Subject: exchangeable heel cushion for a child's prosthetic foot, 2,000 a year.

It sits in a pocket in the foam sole, and a clinic swaps it by hand for a softer or firmer grade. It must not fall out in use. 200 N at heel strike, on the rear edge, should press it in by at least 4 mm; standing puts up to 590 N on the flat heel.

Heights are from the heel's sole, lengths from the vertical bolt axis.

- Above it is a rigid core. Its underside climbs rearward at 29 degrees, 12.2 mm up on the axis, and flattens gradually ahead of it. It ends about 20 mm back; behind that there is only foam above the pocket.
- The pocket may reach 12 mm forward, 36 mm back, 32 mm across and 25 mm up. The foam heel ends at 38 mm.
- A loose M8 bolt hangs head down on the axis. The cushion must hold its 13 mm head 8.8 mm up, and let a 6 mm hexagon key through from the sole.

Shoes get damp.

Heel strike wants depth at the back, and the sloping core offers it there. The cushion is therefore a D-shaped wedge, about 6.5 mm thick in front and 23 mm at the rear, ending some 4 mm short of the heel.

A polyether urethane elastomer of 50 Shore A suits it; a polyester one would break down in damp shoes. On the flat heel, 590 N / 1,100 mm² / 2.3 MPa x 16 mm gives about 4 mm. I expect 5 to 7 mm from 200 N on the edge, to be tested.

It is held without glue: 0.3 mm oversize all round, with a ring 1 mm high that snaps into a groove of the pocket. A 0.3 mm gap under the core lets the ring go home. The bottom lies 0.5 mm inside the flat of the sole; at the very back, where the foam rounds up, its edge stands about 0.4 mm proud.

An 8 mm hole passes the key but not the bolt head, which rests in a 14.5 mm nest above it. The hole also serves to pull the cushion out. The mould parts at the ring's crest, and one mould serves every grade.

CAD program (CadQuery, mm):

```python
"""Heel insert, in the frame of the whole foot: Z is the bolt's axis, +X points to the back of the heel, and the heel's sole is at z = 6.

The keel is the rigid core above the insert; blade and belly are parts of it.
"""

import math
import cadquery as cq

HEEL_RISE = 6
CLEARANCE = 41.3  # heel sole to mounting face
MOUNT_Z = HEEL_RISE + CLEARANCE
DRAFT = 1
TAPER = math.tan(math.radians(DRAFT))
HEEL_DOME = (8, 38)
BLADE_SLOPE = 13.5
BLADE_LENGTH = 78
BLADE_WIDTH = 27
BELLY_Z, BELLY_SLOPE = 7, 1.8  # the belly under the blade takes the tension of toe-off: its underside at the nose
RUN_OUT_Z, RUN_OUT_SLOPE, RUN_OUT_R = 18.2, 29, 62  # its underside at the bolt, and the sweep between the two
BELLY_FRONT_X = -77.5
BOLT_GRIP = 13
SEAT_Z = MOUNT_Z - BOLT_GRIP
HEEL_FRONT_X, HEEL_ROUND_X, HEEL_CORNER = -9.5, 8, 3  # the flat front, and where the round back begins
HEEL_ROWS = [(5, 34, 14.2), (20, 32.8, 13.8), (26, 30.5, 13.2), (29.5, 26, 12)]  # z, back x, half width
HEEL_BOTTOM, HEEL_EDGE, HEEL_GRIP = HEEL_RISE + 0.5, 2, 0.3
HEEL_GAP = 0.3  # under the keel, so that the ring goes home
RING_Z, RING_HIGH, RING_WIDTH = 11, 1, 3.5  # catches in a groove of the pocket
KEY_HOLE_D, HEAD_NEST_D = 8, 14.5  # the hole passes a 6 mm hexagon key, but not the bolt's head
HEEL_PIN_LENGTH = 16  # each step of the core pin that forms them
BOLT_HEAD_HIGH = 8
BOLT_TRAVEL = 11.5  # backed out, its tip lies just under the mounting face
BOLT_REST_Z = SEAT_Z - BOLT_TRAVEL - BOLT_HEAD_HIGH

NOSE_X = -BLADE_LENGTH * math.cos(math.radians(BLADE_SLOPE))
BELT_SEAT = (NOSE_X, BELLY_Z, BELLY_SLOPE)  # x, z, and the climb toward the heel in degrees
RUN_OUT = (0, RUN_OUT_Z, RUN_OUT_SLOPE)


def height(plane, x):
    """The z of a sloped plane at x."""
    x0, z0, degrees = plane
    return z0 + (x - x0) * math.tan(math.radians(degrees))


def d_outline(z, front, round_from, length, half, corner):
    """Straight sides from a flat front, and a back of half an ellipse."""
    return (
        cq.Workplane("XY", origin=(0, 0, z))
        .moveTo(round_from, half)
        .lineTo(front + corner, half)
        .tangentArcPoint((-corner, -corner))
        .lineTo(front, corner - half)
        .tangentArcPoint((corner, -corner))
        .lineTo(round_from, -half)
        .ellipseArc(length, half, -90, 90)
        .close()
        .val()
    )


def heel_wedge(grip=0, gap=0):
    """The heel insert's pocket in the sole; with grip and gap, the insert's outer form."""
    (z0, back0, half0), (z1, back1, half1) = HEEL_ROWS[:2]
    ring = [(RING_Z - RING_WIDTH / 2, 0), (RING_Z, RING_HIGH), (RING_Z + RING_WIDTH / 2, 0)]
    rows = [(z, back0 + (back1 - back0) * (z - z0) / (z1 - z0), half0 + (half1 - half0) * (z - z0) / (z1 - z0), more) for z, more in ring]
    sections = []
    for z, back, half, more in sorted(rows + [(*row, 0) for row in HEEL_ROWS]):
        more += grip
        front = HEEL_FRONT_X - more + (z - RING_Z) * TAPER
        sections.append(d_outline(z, front, HEEL_ROUND_X, back + more - HEEL_ROUND_X, half + more, HEEL_CORNER + more))
    wedge = cq.Workplane(obj=cq.Solid.makeLoft(sections, True))
    return wedge.cut(over_underside().translate((0, 0, -gap)))


def over_underside():
    """The room above the belly's underside: nearly flat in front, then sweeping up toward the back of the heel."""
    front, back = BELLY_FRONT_X - 1, HEEL_DOME[1] + 1
    steeper = math.tan(math.radians(RUN_OUT_SLOPE)) - math.tan(math.radians(BELLY_SLOPE))
    knee = (height(BELT_SEAT, 0) - height(RUN_OUT, 0)) / steeper
    knee_z = height(BELT_SEAT, knee)
    return (
        cq.Workplane("XZ")
        .polyline([(front, height(BELT_SEAT, front)), (knee, knee_z), (back, height(RUN_OUT, back)), (back, MOUNT_Z), (front, MOUNT_Z)])
        .close()
        .extrude(2 * BLADE_WIDTH, both=True)
        .edges(cq.selectors.NearestToPointSelector((knee, 0, knee_z)))
        .fillet(RUN_OUT_R)
    )


def heel_cushion():
    """The heel insert without its holes. It goes in narrow end first; the wrong way round, its high back meets the keel and stands out."""
    below = cq.Workplane("XY", origin=(0, 0, HEEL_BOTTOM)).rect(100, 100).extrude(-10)
    return heel_wedge(HEEL_GRIP, HEEL_GAP).cut(below).faces("<Z").edges().fillet(HEEL_EDGE)


head_nest = cq.Workplane("XY", origin=(0, 0, BOLT_REST_Z)).circle(HEAD_NEST_D / 2).extrude(HEEL_PIN_LENGTH, taper=-DRAFT)
key_hole = cq.Workplane("XY", origin=(0, 0, HEEL_RISE)).circle(KEY_HOLE_D / 2).extrude(HEEL_PIN_LENGTH, taper=-DRAFT)

result = heel_cushion().cut(head_nest).cut(key_hole)
```
